Background: a robot's spinning weapon frame is lowered onto the round neck of its drive pulley and must run true at up to 1,850 rpm. This part centres it, and clamps the frame's arms from below.

What it must do:
- Centre on a neck of 54.96 mm diameter, and go on easily by hand.
- Lie flat against the plate above it, which is 108 mm across its hexagon's corners.
- Take the heads of twelve M3 pan-head screws, 5.6 mm across and 2.4 mm high, at radii 33 and 42 on six lines 60° apart. They pull the arms down against bending of up to 84 N m each.
- Fit, heads included, in the 11.65 mm between that plate and the pulley's rim. Six screw heads, 9.5 mm across, stand 2.75 mm up from the rim at radius 34, midway between the lines.
- Clear a 12 mm pin head that goes down at radius 60.5, midway between two lines.

We make one a year.

Centring and clamping both suit a flat ring of 6.35 mm 6061-T6. With the screw heads it takes 8.75 mm of the 11.65 mm available.

A laser-cut edge isn't accurate enough to centre a rotor. The opening is therefore cut small and bored to 55 mm, which leaves 0.04 mm of play on the neck. The twelve 3.4 mm holes are drilled in the same set-up, so they sit true to the bore. A 0.5 mm chamfer on the side that meets the neck first leads it in.

The outline repeats the plate's hexagon, 108 mm across corners, with flats facing the screw lines. Its corners stop 0.5 mm short of the pin's head. Between the bore and the inner holes 3.8 mm of metal remains, and 3 mm between the outer holes and the flats, so every screw head bears on solid metal.

The part in OpenSCAD (millimetres):

```openscad
// Hub ring, drawn upside down: z = 0 lies against the plate, and the neck and the screws enter at z = PLATE.

$fn = 96;

PLATE = 6.35;
RIBS = 6;
HUB_R = 54;
HUB_BORE = 55;
HUB_SCREW_R = [33, 42];
CLEAR = 3.4;  // M3
LEAD_IN = 0.5;
eps = 0.01;

module polar(radius, count = RIBS, start = 0) {
    for (k = [0 : count - 1])
        rotate(start + 360 * k / count)
            translate([radius, 0, 0])
                children();
}

module bore() {
    translate([0, 0, -eps])
        cylinder(h = PLATE + 2 * eps, d = HUB_BORE);
    translate([0, 0, PLATE - LEAD_IN])
        cylinder(h = LEAD_IN + eps, r1 = HUB_BORE / 2, r2 = HUB_BORE / 2 + LEAD_IN + eps);
}

module ring() {
    difference() {
        rotate(30)
            cylinder(h = PLATE, r = HUB_R, $fn = RIBS);
        bore();
        for (r = HUB_SCREW_R)
            polar(r)
                translate([0, 0, -eps])
                    cylinder(h = PLATE + 2 * eps, d = CLEAR);
    }
}

ring();
```
